- Holds an aluminium piston on its rod, and plugs the rear air outlet over the last 18 mm or so of the inward stroke.
- Measured backward from the piston's rear face:
- Rod stud M8 x 1, its thread from 2 to 12.5 mm.
- Around it the piston has a slot 8 x 12 mm; the nut bears outside that.
- A rubber plate, 1.5 mm thick with a 16.2 mm hole, lies on the piston and must stay there.
- Outlet seal for a 15 mm plunger, free lip 14.3 mm; its lip is at 9.5 mm when the stroke ends, behind a mouth of 18.5 mm. The pocket behind is 16.5 mm wide and ends at 35 mm.
- Clamp force about 7.5 kN, against 801 N of thrust and stop blows of some 4.5 kN.
- Tightened from behind with a 6 mm hexagon key.
- 6,000 a year.

The outlet plunger has to sit exactly where a piston nut goes, so one piece does both. It is turned from free-cutting 11SMnPb30 and zinc plated.

12 N m on M8 x 1 gives 12/(0.2 x 0.008) = 7.5 kN, above the estimated blow. Thread adhesive keeps it from working loose. The thread is tapped 16 mm deep from the clamping face, so the stud can't bottom. The 16 mm foot bears on roughly 100 mm² round the slot, about 75 MPa on the aluminium.

Outside, a 15 mm plunger runs to a nose that tapers to 13 mm over the last 2.5 mm and leads into the seal. At 29 mm long it brakes over 17.9 mm and stays 6 mm clear of the pocket's floor. A flange 17.6 mm across, 1.5 mm off the piston, traps the rubber plate.

The 6 mm socket is broached 6 mm deep in the nose, following a 6.1 mm pilot that runs through to the thread's core hole. No spanner flats interrupt the sealing surface.

The part in FreeCAD (millimetres):

```python
"""Piston nut. Clamps the piston on its rod, and is the plunger that plugs the rear air outlet (the SLEEVE_ sizes); it is tightened to 12 N m (7.5 kN) with thread adhesive."""

import math

import FreeCAD as App
import Part
from FreeCAD import Vector

KEY_PLAY, PILOT_OVER = 0.06, 0.1  # hexagon sockets and their pilot holes, over the key's size
BUFFER_T = 1.5
SLEEVE_D = 15
SLEEVE_L = 29
SLEEVE_NOSE_D = 13
SLEEVE_NOSE_L = 2.5
FOOT_D, FLANGE_D, FLANGE_L = 16, 17.6, 1  # the foot passes through the hole in the rubber plate (BUFFER_T thick) and bears on the piston itself; the flange keeps the plate on
STUD_THREAD = 8
NUT_THREAD_L, NUT_CORE, NUT_CORE_L, NUT_SINK, NUT_KEY, NUT_KEY_L = 16, 7, 19, 8.6, 6, 6
CLAMP_EDGE = 0.15


def tan(degrees):
    return math.tan(math.radians(degrees))


def drill_point(d, angle=140):
    return d / 2 / tan(angle / 2)


def section(points):
    """A half section in the XZ plane, through (x, z) points."""
    return Part.Face(Part.makePolygon([Vector(x, 0, z) for x, z in [*points, points[0]]]))


def tapped(d, sink, thread_l, core, core_l):
    """The steps of a countersunk tapped hole, down to the end of its core drill."""
    return [(sink, 0), (d, (sink - d) / 2), (d, thread_l), (core, thread_l), (core, core_l)]


def hexagon(key, z):
    """A hexagon at height z, with a corner on +x."""
    r = (key + KEY_PLAY) / 2 / math.cos(math.pi / 6)
    corners = [Vector(r * math.cos(i * math.pi / 3), r * math.sin(i * math.pi / 3), z) for i in range(6)]
    return Part.Face(Part.makePolygon([*corners, corners[0]]))


def plunger_outline():
    """Foot, flange, sealing diameter and nose, as (radius, z) from the piston's face."""
    return [(FOOT_D / 2 - CLAMP_EDGE, 0), (FOOT_D / 2, CLAMP_EDGE), (FOOT_D / 2, BUFFER_T), (FLANGE_D / 2, BUFFER_T), (FLANGE_D / 2, BUFFER_T + FLANGE_L),
            (SLEEVE_D / 2, BUFFER_T + FLANGE_L), (SLEEVE_D / 2, SLEEVE_L - SLEEVE_NOSE_L), (SLEEVE_NOSE_D / 2, SLEEVE_L)]


pilot = NUT_KEY + PILOT_OVER
bore = [*tapped(STUD_THREAD, NUT_SINK, NUT_THREAD_L, NUT_CORE, NUT_CORE_L), (pilot, NUT_CORE_L + drill_point(NUT_CORE - pilot)), (pilot, SLEEVE_L)]
bore_outline = [(d / 2, depth) for d, depth in bore]
nut = section([*plunger_outline(), *reversed(bore_outline)]).revolve(Vector(0, 0, 0), Vector(0, 0, 1), 360)
nut = nut.cut(hexagon(NUT_KEY, SLEEVE_L - NUT_KEY_L).extrude(Vector(0, 0, NUT_KEY_L)))

result = nut
Part.show(result)
```
